A backup pack inside a server loses about 3 W for a minute or two, and air passes its front at 1.5 m/s. Design the front cover, 137 x 27.3 mm. Measure x from the cable end, y back from the front face, z up.

The rear shell's rim meets yours at y 6.25. From it ten hooks reach forward, five along each long edge: 3.6 wide at x 36.2, 69.2 and 102.2, and 2.2 wide from x 1.3 and 133.1. Their barbs point outwards to 0.7 from the edge, with flat backs at y 1.4. The rear shell's hood fills x 4.5 to 23.7 of your top edge; twelve 1.2 mm wires leave under it. Its end disc, 13.6 across, sits in your cable-end wall at y 8.4, z 9.8. Its ledge, which seats in the server's holder, stands 1.65 out from the cable end at z 0 to 1.2; carry it on to your front face.

A 1 mm board has its front edge at y 1.45, z 20 to 21, and may push forward with 20 N. Foam needs plain wall at z 9.5 to 13.6. Any plastic must be V-0. Yearly need: 200,000.

Air in, board held, hooks caught: one injection moulding in PC-ABS V0 does all three. Walls are 1.1, drafted 0.5 degree along the pull from front to back.

48 vents of 4.1 x 2 stand in three rows. The lowest starts at z 13.6, just above the foam, and the top row skips places to leave room for the hook windows. The windows end at y 1.5, so the barbs catch with 0.1 of play. The rim is chamfered 0.4 inside to lead the barbs in and clear the hooks' root fillets.

Six ribs grip 1.3 of the board's edge in flared slots 1.2 wide. Those behind the vents stand on the bars between columns, so they block no opening.

The top wall is cut away for the hood with 0.2 at each side, and the wires get a mouth 17 wide. The end wall is recessed 0.3 round the disc. A pry slot lets the case be opened. Three gate dimples, 0.2 deep, keep the gate stubs from standing out.

The part in FreeCAD (millimetres):

```python
"""Vented shell."""

import math

import FreeCAD as App
import Part
from FreeCAD import Vector

LENGTH = 137
HEIGHT = 27.3
WALL, DRAFT, PLAY = 1.1, 0.5, 0.1
SEAM = 6.25  # where the shells' rims seat on each other
LEAD_IN = 0.4  # the vented shell's rim is chamfered inside, for the barbs and the hooks' root fillets
FACE_R = 0.3
INSIDE_R = 0.3
LEDGE, LEDGE_HEIGHT = 1.65, 1.2
EYE_AT = (8.4, 9.8)
DISC_D = 13.6
DISC_GAP = 0.3
HOOD_X = (4.5, 23.7)
MOUTH_X, MOUTH_SILL, MOUTH_R = (HOOD_X[0] + WALL, HOOD_X[1] - WALL), 22.2, 1.5
PRY_SLOT, PRY_SLOT_AT = (1.8, 1), (2.2, 3.4)
VENT, VENT_X, VENT_PITCH, VENT_Z, VENT_COLUMNS = (4.1, 2), 31, 5.95, (14.6, 18.5, 22.4), 18
TOP_VENTS = [*range(2, 6), *range(8, 12), *range(13, 17)]  # the top row leaves room for the windows
DIMPLES, DIMPLE_D, DIMPLE_DEPTH, PIP_D = [(25.5, 16), (70, 12), (117.5, 12)], 2.2, 0.2, 1.2
SNAP_X, WINDOW_W, WINDOW_H, WINDOW_DEPTH = (36.2, 69.2, 102.2), 5.5, 3, 1.5
WINDOWS = [*[(x - WINDOW_W / 2, x + WINDOW_W / 2) for x in SNAP_X], (132.6, LENGTH + 1)]
CORNER_WINDOW_TOP, CORNER_WINDOW_BOTTOM = (-1, HOOD_X[0] - PLAY), (WALL, 6.5)
BOARD_Y = (1.45, 17.9)
BOARD_Z = 20
BOARD_T = 1
RIB_T, RIB_H, RIB_GRIP, SLOT_W, FLARE = 1, 4.5, 1.3, 1.2, 0.4
NECK_RIB_X = (3.5, 23.5)  # they hold the board on both sides of the wires
CRADLE_X = [VENT_X + (column + 0.5) * VENT_PITCH for column in (2, 7, 10, 15)]


def size(span):
    return abs(span[1] - span[0])


def about(centre, width):
    return centre - width / 2, centre + width / 2


def both_edges(span):
    """A span in z at the case's lower edge, and its mirror image at the upper edge."""
    return span, (HEIGHT - span[1], HEIGHT - span[0])


def block(x, y, z, draft=0):
    """Extrudes the rectangle x by z from y[0] to y[1], along the shells' pull."""
    inset = size(y) * math.tan(math.radians(draft))
    base = x, z
    tip = (x[0] + inset, x[1] - inset), (z[0] + inset, z[1] - inset)
    (x1, z1), (x2, z2) = (base, tip) if y[0] < y[1] else (tip, base)
    return Part.makeWedge(x1[0], min(y), z1[0], z2[0], x2[0], x1[1], max(y), z1[1], z2[1], x2[1])


def prism(x, corners):
    """Extrudes a side profile of (y, z) corners over the span x."""
    outline = Part.makePolygon([Vector(x[0], y, z) for y, z in [*corners, corners[0]]])
    return Part.Face(outline).extrude(Vector(size(x), 0, 0))


def board_slot(x, mouth, floor):
    """The board's slot through the ribs in the span x, from its flared mouth down to its floor."""
    (low, high), throat = about(BOARD_MIDDLE, SLOT_W), mouth - FLARE
    return prism(x, [(mouth, low - FLARE), (throat, low), (floor, low), (floor, high), (throat, high), (mouth, high + FLARE)])


BOARD_MIDDLE, INSIDE_Z = BOARD_Z + BOARD_T / 2, (WALL, HEIGHT - WALL)


def front_room():
    """The hollow of the vented shell, round the ribs that grip the board's front edge."""
    room = block((WALL, LENGTH - WALL), (SEAM, WALL), INSIDE_Z, DRAFT)
    room = room.makeFillet(INSIDE_R, [e for e in room.Edges if e.CenterOfMass.y < SEAM - WALL])
    chamfered = WALL - LEAD_IN
    room = room.fuse(
        block((chamfered, LENGTH - chamfered), (SEAM, SEAM - 2 * LEAD_IN), (chamfered, HEIGHT - chamfered), 45)
    ).removeSplitter()
    slot = board_slot((0, LENGTH), BOARD_Y[0] + RIB_GRIP, WALL)
    for x in (*NECK_RIB_X, *CRADLE_X):
        rib = block(about(x, RIB_T), (WALL, BOARD_Y[0] + RIB_GRIP), about(BOARD_MIDDLE, RIB_H), 2 * DRAFT)
        room = room.cut(rib.cut(slot))
    return room


shell = block((0, LENGTH), (SEAM, 0), (0, HEIGHT), DRAFT)
shell = shell.makeFillet(FACE_R, [e for e in shell.Edges if e.CenterOfMass.y < WALL])
shell = shell.fuse(block((-LEDGE, WALL / 2), (SEAM, 0), (0, LEDGE_HEIGHT), DRAFT)).removeSplitter()
shell = shell.cut(front_room())

# Vents and cable mouth
vents = [
    block(about(VENT_X + column * VENT_PITCH, VENT[0]), (0, WALL), about(z, VENT[1]))
    for z in VENT_Z
    for column in (TOP_VENTS if z == VENT_Z[-1] else range(VENT_COLUMNS))
]
mouth = block(MOUTH_X, (0, WALL), about(HEIGHT, 2 * (HEIGHT - MOUTH_SILL)))
mouth = mouth.makeFillet(
    MOUTH_R, [e for e in mouth.Edges if abs(e.Vertexes[0].Y - e.Vertexes[1].Y) > WALL / 2]
)
shell = shell.cut(vents).cut(mouth)

# Gap in the top wall for the hood, down past the inside fillet
shell = shell.cut(
    block((HOOD_X[0] - 2 * PLAY, HOOD_X[1] + 2 * PLAY), (SEAM, 0), (HEIGHT - WALL - INSIDE_R - PLAY, HEIGHT + 1), DRAFT)
)

# Snap windows
for corner, z in zip((CORNER_WINDOW_BOTTOM, CORNER_WINDOW_TOP), both_edges((-1, WINDOW_H))):
    for x in (corner, *WINDOWS):
        shell = shell.cut(block(x, (0, WINDOW_DEPTH), z))
shell = shell.cut(
    block(about(PRY_SLOT_AT[0], PRY_SLOT[0]), about(PRY_SLOT_AT[1], PRY_SLOT[1]), about(HEIGHT, 3 * WALL))
)

# Seat for the back shell's end disc
shell = shell.cut(Part.makeCylinder(DISC_D / 2 + DISC_GAP, 2 * WALL, Vector(0, *EYE_AT), Vector(1, 0, 0)))

# Dimples of the three pin gates
for x, z in DIMPLES:
    dimple = Part.makeCylinder(DIMPLE_D / 2, DIMPLE_DEPTH, Vector(x, 0, z), Vector(0, 1, 0))
    pip = Part.makeCylinder(PIP_D / 2, DIMPLE_DEPTH, Vector(x, 0, z), Vector(0, 1, 0))
    shell = shell.cut(dimple.cut(pip))

result = shell.removeSplitter()
Part.show(result)
```
